Along the front of a forklift's hold-down pad runs an aluminium box beam, 80 deep, 100 high, with 4 mm walls and open ends. It needs a closure at each end.

The datum is the beam's lower front edge; x runs rearward. The beam stops at y ±594 and the pad is ±600 wide, so that difference is yours. Ahead of the beam, a sheet-metal nose rises to 119 and comes within 12 of it. The nose's sheet runs on under the beam, which sits flat on it. Behind the beam, the pad's top is free for several hundred millimetres.

There is no working load, only knocks from cartons and people. Every gram on the pad adds to its pressure on the stack, so keep it light. Water from cleaning shouldn't get into the beam. It is in plain view at head height. We'll need 200 a year.

Weight and the join to an aluminium beam both point to aluminium. I use 5052-H32 sheet, which welds well, TIG welded all round the beam so that water stays out.

The 6 between the beam's end and the pad's edge sets the thickness, so the plate finishes flush with the pad. It weighs about 0.15 kg; in steel it would be 0.44.

It stands 112 high, 12 above the beam and still below the nose's 119. In front and behind it passes the beam by 2, which leaves a ledge for the weld. Underneath it is flush with the beam, which must sit flat on the nose's sheet, so there the weld lies in a bevel and is ground flush. So it is 84 long. Run on for another 209 along the pad's edge, it would close nothing more and weigh 0.38 kg more. Two M6 holes are tapped in it and closed with button screws. Both open into the beam, so the screws are set in thread sealant.

The outline is laser-cut with R3 corners and tumbled, since it is at head height, and it is powder-coated together with the beam.

CAD program (build123d, mm):

```python
"""Beam end.

x counts from the truck's load axle, so the beam's front is at x = -1198; z counts from the beam's underside, and y from the middle of the plate.
"""

import math
from functools import cache
from build123d import *

CUT = Mode.SUBTRACT
BEAM_END, BEAM_END_T, BEAM_END_SCREWS = (-1200, -1116, 0, 112), 6, [(-1159, 81), (-1132, 39)]  # screws plug these holes


def outline(corners, mode=Mode.ADD):
    """A closed outline in the open sketch; a corner (u, v, r) is rounded."""
    points, steps = [Vector(c[0], c[1]) for c in corners], []
    for k, c in enumerate(corners):
        here, back, on = points[k], (points[k - 1] - points[k]).normalized(), (points[(k + 1) % len(points)] - points[k]).normalized()
        if len(c) > 2 and c[2]:
            half = math.radians(back.get_angle(on)) / 2
            leg = c[2] / math.tan(half)
            steps.append([here + back * leg, here + (back + on).normalized() * (c[2] / math.sin(half) - c[2]), here + on * leg])
        else:
            steps.append([here])
    edges = [Edge.make_three_point_arc(*s) for s in steps if len(s) > 1]
    edges += [Edge.make_line(a[-1], b[0]) for a, b in zip(steps, steps[1:] + steps[:1]) if (a[-1] - b[0]).length > 1e-6]
    add(Face(Wire.combine(edges)[0]), mode=mode)


def rect(u0, u1, v0, v1, r=0, mode=Mode.ADD):
    outline([(u0, v0, r), (u1, v0, r), (u1, v1, r), (u0, v1, r)], mode)


def discs(d, centres, mode=Mode.ADD):
    with Locations(*centres):
        Circle(d / 2, mode=mode)


def holes(d, centres):
    discs(d, centres, CUT)


@cache
def make_beam_end():
    with BuildPart() as end:
        with BuildSketch(Plane.XZ):
            rect(*BEAM_END, 3)
            holes(6, BEAM_END_SCREWS)
        extrude(amount=BEAM_END_T / 2, both=True)
    return end.part


result = make_beam_end()
```
